This link runs from a roll joint down to the elbow of a hand-led arm. Datum: the roll servo's horn face, z up, with the arm hanging.

- Horn: 19.2 mm across, four M3 threads on a 14 mm circle. Its screws are driven from below, before the elbow servo is in. The domed head of the horn's centre screw, 5.6 mm across, stands 0.9 mm out of the face.
- A lug on the part above spans radius 12 to 18 mm and 25° to each side, reaches down to z = -5.5, and points back when the arm hangs straight. Roll must end at 95° each way.
- Elbow axis: left to right at z = -139. Servo case 32 mm wide, 24.7 mm deep, tail up to z = -103.9. M2 pilots lie 10.25 mm to each side of its middle, 29 mm above the axis on the right face and 32.8 mm on the left, seen from behind. Each face has a raised pad, 12 mm wide and 1.5 mm high, that ends 33 mm above the axis. Two lead plugs in the left face reach up to 16.7 mm above it.
- A sleeve, 40.8 x 25.5 mm inside, slides up over the seat and must stop at z = -96.
- Pull: 100 N down. Indoors.
- Yearly need: 200.

The pull is no test for this part: two rails of 12.5 x 25 mm carry it at 100 / 625 = 0.16 MPa. The neighbours set the shape. The seat's two prongs are 40.4 mm over their faces, and the rails are 46 mm over theirs, so their lower ends form the shoulder on which the sleeve stops.

Between the rails is a 21 mm wide window. A 17 mm square hole through the seat's floor lets the driver reach all four horn screws, whose heads span 15.5 mm. A recess 0.7 mm deep centres the link on the horn.

The roll stop is an arc groove in the top, 3 mm deep, with 0.5 mm of room round the lug. It runs 95 + 25 = 120° to each side of the back, and the lug lands on its two end faces.

PLA, filament printed lying flat, so that the layers run along the rails.

The model, in build123d:

```python
"""Upper arm."""

import math
from functools import cache
from build123d import *

UPPER_LENGTH = 139
SERVO_NOSE = 10.1
SERVO_TAIL = 35.1
SERVO_FACE = 16
PAD_W = 12
PAD_H = 1.5
PAD_END = 33
CASE_HOLE_Y = 10.25
CASE_HOLE_FRONT = 29
CASE_HOLE_REAR = 32.8
DISC_D = 19.2
DISC_PCD = 14
FIT = 0.2
LEAD_IN = 0.6
RIB_FOOT, RIB_CREST, RIB_L, RIB_RAMP = 1.6, 0.8, 11, 2  # crush ribs bridge the FIT under the case screws, and give where a print is tight
PILOT_D = DISC_D + FIT
SEAT_H = 0.7
M3_CLEAR, M3_HEAD, M3_FLOOR = 3.4, 5.9, 3.5
M2_CLEAR = 2.4
GROOVE_W, GROOVE_DEPTH, GROOVE_DRAFT = 6, 1.4, 35  # pocket for the domed 5.6 head of the horn's centre screw: width, depth, and slope of its wall in degrees
CHEEK_R = 11.5
LINK_W, PRONG_OUT, PRONG_TIP, PRONG_BEVEL = 25, 20.2, 17.7, 4  # the two prongs that hold a servo
SLEEVE_W = 32.6
SLEEVE_SEAT = 21.8
WIDE = 25
ELBOW_SLEEVE = (17.5, 43, WIDE, (33,))
LUG_R = (12, 18)
LUG_HALF = 25
LUG_DEPTH = 2.5
LUG_GAP = 0.5
UPPER_ROLL = 95
RAIL_SPAN, RAIL_BEVEL, WINDOW_W, BOSS_D, BOSS_H, CAP_T = 46, 2.5, 21, 22.4, 3, 6.5
DRIVER_WAY = 17  # through the floor of the servo seat
WINDOW_SILL = 2
UP = (Align.CENTER, Align.CENTER, Align.MIN)
DOWN = (Align.CENTER, Align.CENTER, Align.MAX)
DISC_HOLE = DISC_PCD / math.sqrt(2)  # side of the square of horn holes


def frame(origin, x, z):
    return Plane(origin, x_dir=x, z_dir=z).location


J4_SERVO = frame((0, 0, -UPPER_LENGTH), (0, 0, 1), (-1, 0, 0))
CASE_SCREWS = {s: [frame((x, y, s * SLEEVE_SEAT), (1, 0, 0), (0, 0, s)) for y in (-CASE_HOLE_Y, CASE_HOLE_Y)]
               for s, x in ((1, CASE_HOLE_FRONT), (-1, CASE_HOLE_REAR))}


def span(x, y, z):
    """A block between two limits on each axis."""
    return Pos(min(x), min(y), min(z)) * Solid.make_box(*(abs(b - a) for a, b in (x, y, z)))


def both(size):
    return -size / 2, size / 2


def arc_block(section, middle, half):
    """A section (radius, height), turned about z by half degrees to each side of middle."""
    with BuildPart() as block:
        with BuildSketch(Plane.XZ.rotated((0, 0, middle - half))):
            Polygon(*section, align=None)
        revolve(axis=Axis.Z, revolution_arc=2 * half)
    return block.part


def between(r, z):
    return (r[0], z[0]), (r[1], z[0]), (r[1], z[1]), (r[0], z[1])


@cache
def screw_way(clear, head, floor, reach):
    """Clearance hole below z = 0 and room for the head above it."""
    with BuildPart() as way:
        Cylinder(clear / 2, floor, align=DOWN)
        Cylinder(head / 2, reach, align=UP)
    return way.part


@cache
def horn_holes(reach, groove=True):
    """Four counterbored holes over a disc at z = 0, and room for the horn's centre screw."""
    with BuildPart() as holes:
        with Locations((0, 0, M3_FLOOR)), GridLocations(DISC_HOLE, DISC_HOLE, 2, 2):
            add(screw_way(M3_CLEAR, M3_HEAD, M3_FLOOR, reach - M3_FLOOR))
        with BuildSketch():
            if groove:
                SlotCenterPoint((0, CHEEK_R / 2), (0, CHEEK_R), GROOVE_W)
            else:
                Circle(GROOVE_W / 2)
        extrude(amount=GROOVE_DEPTH, taper=GROOVE_DRAFT)
    return holes.part


@cache
def servo_room():
    """What a servo sweeps as it slides in tail first."""
    with BuildPart() as room:
        add(span((-SERVO_NOSE, SERVO_TAIL + FIT), both(2 * SLEEVE_W), both(2 * (SERVO_FACE + FIT))))
        add(span((-SERVO_NOSE, PAD_END + 1), both(PAD_W + 4 * FIT), both(2 * (SERVO_FACE + PAD_H + 2 * FIT))))
    return room.part


@cache
def crush_ribs(crest):
    """A rib along x through each case screw, from a wall FIT beyond the crest; both ends are ramps."""
    with BuildPart() as ribs:
        for at in (*CASE_SCREWS[1], *CASE_SCREWS[-1]):
            for height, length, width in ((crest + FIT, RIB_L + 2 * RIB_RAMP, RIB_FOOT), (crest, RIB_L, RIB_CREST)):
                with BuildSketch(Plane(at).offset(height - SLEEVE_SEAT)):
                    Rectangle(length, width)
            loft(ruled=True)
    return ribs.part


@cache
def prongs(sleeve):
    """The seat of a servo: a floor behind its tail and a prong on each face, over which the sleeve slides."""
    start, end = max(sleeve[0], PRONG_TIP), sleeve[1]
    with BuildPart() as seat:
        with BuildSketch():
            with Locations((start, 0)):
                Rectangle(end - start, LINK_W, align=(Align.MIN, Align.CENTER))
            chamfer(vertices().group_by(Axis.X)[0], PRONG_BEVEL)
        extrude(amount=PRONG_OUT, both=True)
        add(servo_room(), mode=Mode.SUBTRACT)
        chamfer(seat.edges().filter_by(Axis.Y).group_by(Axis.X)[0].filter_by(lambda e: abs(e.center().Z) > PRONG_OUT - 0.1), LEAD_IN)
        with BuildSketch(Plane.XZ):  # lead-in for the servo's tail
            mouth = SERVO_FACE + FIT
            Polygon((start, -mouth - LEAD_IN), (start + 3 * LEAD_IN, -mouth), (start + 3 * LEAD_IN, mouth), (start, mouth + LEAD_IN), align=None)
        extrude(amount=LINK_W, both=True, mode=Mode.SUBTRACT)
        add(crush_ribs(SERVO_FACE) & span((start + PRONG_BEVEL / 2, end), both(LINK_W), both(2 * PRONG_OUT)))
        with Locations(*CASE_SCREWS[1], *CASE_SCREWS[-1]):
            Cylinder(M2_CLEAR / 2, SLEEVE_SEAT - SERVO_FACE, align=DOWN, mode=Mode.SUBTRACT)
    return seat.part


def rail_link(length, servo, sleeve, window_end, edge, lug_at, roll):
    """Two rails round a window, from a horn at z = 0 down to the seat of the next servo. The lug of the part above lies at lug_at degrees, from x towards y, when the arm hangs straight; x points left and y back."""
    with BuildPart() as link:
        with BuildSketch(Plane.XY.offset(-BOSS_H)) as plan:
            Rectangle(RAIL_SPAN, LINK_W)
            chamfer(plan.vertices(), RAIL_BEVEL)
        extrude(amount=BOSS_H + sleeve[1] - length)
        chamfer(link.edges().group_by(Axis.Z)[-1], edge)
        with Locations((0, 0, -BOSS_H)):
            Cylinder(BOSS_D / 2, BOSS_H + SEAT_H, align=UP)
        Cylinder(PILOT_D / 2, SEAT_H, align=UP, mode=Mode.SUBTRACT)  # centres the link on the horn
        chamfer(link.edges().group_by(Axis.Z)[-1].sort_by(SortBy.RADIUS)[0], LEAD_IN / 2)
        add(arc_block(between((LUG_R[0] - LUG_GAP, LUG_R[1] + LUG_GAP), (-BOSS_H - LUG_DEPTH - LUG_GAP, -BOSS_H)), lug_at, roll + LUG_HALF), mode=Mode.SUBTRACT)
        add(servo * prongs(sleeve))
        add(span(both(WINDOW_W), both(LINK_W), (-window_end, -BOSS_H - CAP_T)), mode=Mode.SUBTRACT)
        chamfer([e for e in link.edges().filter_by(Axis.Z) if abs(abs(e.center().X) - WINDOW_W / 2) < 0.01], 1)
        with BuildSketch(Plane.XY.offset(-window_end)):
            RectangleRounded(DRIVER_WAY, DRIVER_WAY, 2)
        extrude(amount=window_end - length, mode=Mode.SUBTRACT)
        add(Rot(180, 0, 0) * horn_holes(BOSS_H + CAP_T, groove=False), mode=Mode.SUBTRACT)
    return link.part


@cache
def make_upper_arm():
    return rail_link(UPPER_LENGTH, J4_SERVO, ELBOW_SLEEVE, UPPER_LENGTH - ELBOW_SLEEVE[1] - WINDOW_SILL, 0.8, 90, UPPER_ROLL)


result = make_upper_arm()
```
